On a generator's steel skid, two hollow box beams carry the alternator and its terminal box. Each beam is 100 mm wide and 140 mm high, has 8 mm walls, and is centred 270 mm from the skid's centre line. Its rear end is open and needs closing and bracing against side loads when the skid is dragged: take 2 kN sideways at the beam's top. The beam stands on the skid's flat top. There a cross member's 10 mm flange reaches to 345 mm from the centre line, and a rail's flange carries on level with it to 470 mm. The terminal box's floor rests on the beam, 140 mm up, and overhangs its end. Mud and rain are normal; we use 160 of these yearly.

One flat plate can both shut the beam and brace it, so I laser-cut it from 10 mm mild steel and weld it across the open end.

Its foot runs from 175 to 405 mm off the centre line. That is 45 mm past the beam on the inside and 85 mm on the outside, so it stands on the cross member and reaches 60 mm onto the rail, which gives the beam a wider stance. The side load gives 2,000 x 140 = 280 N m at the foot. Over a 230 mm long plate that is about 3 MPa, so the plate mainly keeps the hollow section from leaning over.

The outer edge rises 45 mm and then slopes in to the top, which saves a corner that carries nothing. The top edge stops 2 mm below the beam's, clear of the box floor. Being flat, the same plate turned round fits the other side.

The model, in CadQuery:

```python
"""Bearer end. x runs from the skid's centre line, y from the middle of the plate's thickness, and z up from the engine's crank axis, 690 above the skid's underside: the skid's top lies at z = -500."""

import cadquery as cq

AXIS_HEIGHT = 690
FLOOR = -AXIS_HEIGHT
RAIL_H = 190
SKID_TOP = FLOOR + RAIL_H
BEARER_TOP = -360

result = (
    cq.Workplane("XZ")
    .polyline([(175, SKID_TOP), (405, SKID_TOP), (405, SKID_TOP + 45), (340, BEARER_TOP - 2), (175, BEARER_TOP - 2)])
    .close()
    .extrude(5, both=True)
)
```
